Between the lower cooking plate of a sandwich maker and its plastic shell goes a pan that carries the heater and shields the shell.

Datum: plate centre, on the plane where the plates meet; y to the hinge, mm.

- Plate: 232 wide at y 4, sides bowed to radius 350, ends y ±65.2; skirt ends z −8.2; pads down to z −15.5 at (±27, 0); front lug 13 wide.
- Shell: rim z −11 under the plate's sides; supports z −9; ST2.9 screws at (±55, −59), (±72, 59).
- Heater: 6.5 tube, loop 150 x 65, axis z −17.5, pressed down with 273 N; its ends turn down at (±12, 32.5).
- Heater clips: M3 at (±67, 0).
- Thermostat: 16 cap at (27, 0), passes through; its spring's M3 screw at (−4, 0).
- Fuse underneath at (−22, 0), warmed by the plate; clip screw M3 at (−14, 0).
- Earth screw: M4 at (−3, 12).
- Spills must drain at (±87, 0), away from live parts.
- About 190 °C at the plate, 500 °C at the heater's sheath; 200,000 a year.

The pan has to be light, earthed and heat-reflecting. Aluminised DX51D sheet of 0.5 mm suits so shallow a draw and needs no later plating. How the coating lasts under the heater is to be tested.

The flange lies on the supports with its face 0.3 mm below the plate's skirt, so the plate rests on the heater. A bowl with 35 degree sides goes down to z −22.75. Four seats rise 2 mm from its floor to carry the tube. The middle rises 6 mm, close under the plate's pads, so that the fuse below it follows the plate's temperature.

These raised areas also keep spills away from the holes over live parts. The heater's ends pass through 7 mm slots in the rear seat, the thermostat through a 17 mm hole in the middle. Water leaves by two 4 mm drains in the low floor. A notch at the front clears the plate's lug. Holes are pierced after drawing, so they stay round and in place.

CAD program (FreeCAD, mm):

```python
"""Base pan."""

from math import radians, sqrt, tan
import FreeCAD as App
import Part
from FreeCAD import Vector

HALF_W, WIDEST_Y, SIDE_R = 116.5, 4, 350
RIM_Z = -11
PAN_HOLE = 3.6
DRAIN_D, DRAIN_X = 4, 87
PLATE_X = 116
LUG_W = 13
PAN_T, PAN_Z, PAN_FLOOR, PAN_Y, BOWL_X, BOWL_Y, BOWL_SLOPE = 0.5, -8.5, -22.75, 65, 103, 53.5, 35
PAN_FRONT_SCREWS, PAN_REAR_SCREWS = [(-55, -59), (55, -59)], [(-72, 59), (72, 59)]
TUBE_D = 6.5
LOOP_X = 75
LOOP_Y = 32.5
HEATER_Z = -17.5
END_X = 12
DECK_X, DECK_Y, DECK_Z, SEAT_Z = 56, 22.5, -16.75, HEATER_Z - TUBE_D / 2  # the pan's raised centre, and the heater's seats
SEATS = [(-LOOP_X + 4, 0, 20, 15), (LOOP_X - 4, 0, 20, 15), (0, -LOOP_Y, 20, 14), (0, LOOP_Y, 56, 14)]  # x, y, length, width
END_SLOTS, SLOT_W = [(s * (END_X + 4.5 / 2), LOOP_Y) for s in (-1, 1)], TUBE_D + 0.5
M3_HOLE = 3.4
CLIP_HOLE_X = 8
FUSE = (-22, 0)
SENSOR_X = 27
SENSOR_D = 16
ARM_SCREW_X = -4
EARTH = (-3, 12)


def rounded_rect(x, y, z, length, width, r):
    """The wire of a rounded rectangle centred on x, y."""
    dx, dy = length / 2 - r, width / 2 - r
    corners = [
        Part.makeCircle(r, Vector(x + sx * dx, y + sy * dy, z), Vector(0, 0, 1), 90 * i, 90 * i + 90)
        for i, (sx, sy) in enumerate([(1, 1), (-1, 1), (-1, -1), (1, -1)])
    ]
    edges = []
    for corner, following in zip(corners, corners[1:] + corners[:1]):
        start, end = corner.valueAt(corner.LastParameter), following.valueAt(following.FirstParameter)
        edges += [corner, Part.makeLine(start, end)]
    return Part.Wire(edges)


def drafted(x, y, length, width, r, z0, z1, draft=1):
    """A rounded rectangle at z0, narrowing toward z1."""
    inset = abs(z1 - z0) * tan(radians(draft))
    ends = [rounded_rect(x, y, z, length - 2 * i, width - 2 * i, r - i) for i, z in ((0, z0), (inset, z1))]
    return Part.makeLoft(ends, True, True)


def barrel_plan(half_w, y0, y1):
    """Two bowed sides between two straight ends."""
    x0, x1 = [half_w - SIDE_R + sqrt(SIDE_R**2 - (y - WIDEST_Y) ** 2) for y in (y0, y1)]
    a, b, c, d = Vector(-x0, y0, 0), Vector(x0, y0, 0), Vector(x1, y1, 0), Vector(-x1, y1, 0)
    sides = [
        Part.LineSegment(a, b),
        Part.Arc(b, Vector(half_w, WIDEST_Y, 0), c),
        Part.LineSegment(c, d),
        Part.Arc(d, Vector(-half_w, WIDEST_Y, 0), a),
    ]
    return Part.Face(Part.Wire([side.toShape() for side in sides]))


def flats(shape, z):
    """The level faces at height z."""
    return [
        f
        for f in shape.Faces
        if isinstance(f.Surface, Part.Plane) and abs(f.normalAt(0, 0).z) > 0.999 and abs(f.CenterOfMass.z - z) < 1e-3
    ]


def inner_edges(face):
    """The edges of all openings in a face."""
    outer = face.OuterWire
    return [e for w in face.Wires if not w.isSame(outer) for e in w.Edges]


def pan_form(t=0):
    """All that lies under the pan's face, or with t under its back."""
    grow = t * tan(radians(90 - BOWL_SLOPE) / 2)
    p = barrel_plan(PLATE_X - t, -PAN_Y - 10, PAN_Y + 10).extrude(Vector(0, 0, -30)).translated(Vector(0, 0, PAN_Z - t))
    p = p.makeFillet(2 - t, [e for e in flats(p, PAN_Z - t)[0].Edges if isinstance(e.Curve, Part.Circle)])
    p = p.cut(drafted(0, 0, 2 * (BOWL_X + grow), 2 * (BOWL_Y + grow), 14 + grow, PAN_Z - t, PAN_FLOOR - t, BOWL_SLOPE))
    p = p.makeFillet(3 + t, flats(p, PAN_FLOOR - t)[0].Edges)
    p = p.makeFillet(3 - t, inner_edges(flats(p, PAN_Z - t)[0]))
    # The raised centre and the heater's seats; they also keep spills from the holes over live parts
    for top, r, (x, y, length, width) in [(DECK_Z, 8, (0, 0, 2 * DECK_X, 2 * DECK_Y)), *[(SEAT_Z, 5, seat) for seat in SEATS]]:
        p = p.fuse(drafted(x, y, length - 2 * grow, width - 2 * grow, r - grow, PAN_FLOOR - t, top - t, BOWL_SLOPE))
    p = p.makeFillet(1.5 + t, inner_edges(flats(p, PAN_FLOOR - t)[0]))
    return p.makeFillet(2 - t, [e for top in (SEAT_Z, DECK_Z) for f in flats(p, top - t) for e in f.Edges])


def pan_holes(in_base):
    """Diameter, x, y and z of each hole. Only the base's pan has drains and takes thermostat and fuse."""
    holes = [(PAN_HOLE, x, y, PAN_Z) for x, y in PAN_FRONT_SCREWS + PAN_REAR_SCREWS] + [(4.5, *EARTH, DECK_Z)]
    holes += [(M3_HOLE, s * (LOOP_X - CLIP_HOLE_X), 0, SEAT_Z) for s in (-1, 1)]
    if in_base:
        holes += [(SENSOR_D + 1, SENSOR_X, 0, DECK_Z), *[(DRAIN_D, s * DRAIN_X, 0, PAN_FLOOR) for s in (-1, 1)]]
        holes += [(M3_HOLE, *at, DECK_Z) for at in ((ARM_SCREW_X, 0), (FUSE[0] + CLIP_HOLE_X, FUSE[1]))]
    return holes


def slot(x, y, z, length, width):
    """The face of a slot along x, length over its round ends."""
    r = width / 2
    dx = length / 2 - r
    a, b = Vector(x - dx, y - r, z), Vector(x + dx, y - r, z)
    c, d = Vector(x + dx, y + r, z), Vector(x - dx, y + r, z)
    sides = [
        Part.LineSegment(a, b),
        Part.Arc(b, Vector(x + dx + r, y, z), c),
        Part.LineSegment(c, d),
        Part.Arc(d, Vector(x - dx - r, y, z), a),
    ]
    return Part.Face(Part.Wire([side.toShape() for side in sides]))


in_base = True

p = pan_form().cut(pan_form(PAN_T))
envelope = Part.makeBox(4 * HALF_W, 2 * PAN_Y, -RIM_Z - 0.2, Vector(-2 * HALF_W, -PAN_Y, RIM_Z + 0.2))
envelope = envelope.fuse(
    Part.makeBox(2 * (BOWL_X + 2), 2 * PAN_Y, -4 * PAN_FLOOR, Vector(-BOWL_X - 2, -PAN_Y, 2 * PAN_FLOOR))
).removeSplitter()
p = p.common(envelope)

# notch for the plate's front lug
notch = Part.Face(rounded_rect(0, -PAN_Y, 0, LUG_W + 3, 4, 1)).extrude(Vector(0, 0, RIM_Z))
p = p.cut(notch)

for d, x, y, z in pan_holes(in_base):
    p = p.cut(Part.makeCylinder(d / 2, 2, Vector(x, y, z - 1)))

for x, y in END_SLOTS:
    p = p.cut(slot(x, y, SEAT_Z - 1, 4.5 + SLOT_W, SLOT_W).extrude(Vector(0, 0, 2)))

result = p
Part.show(result)
```
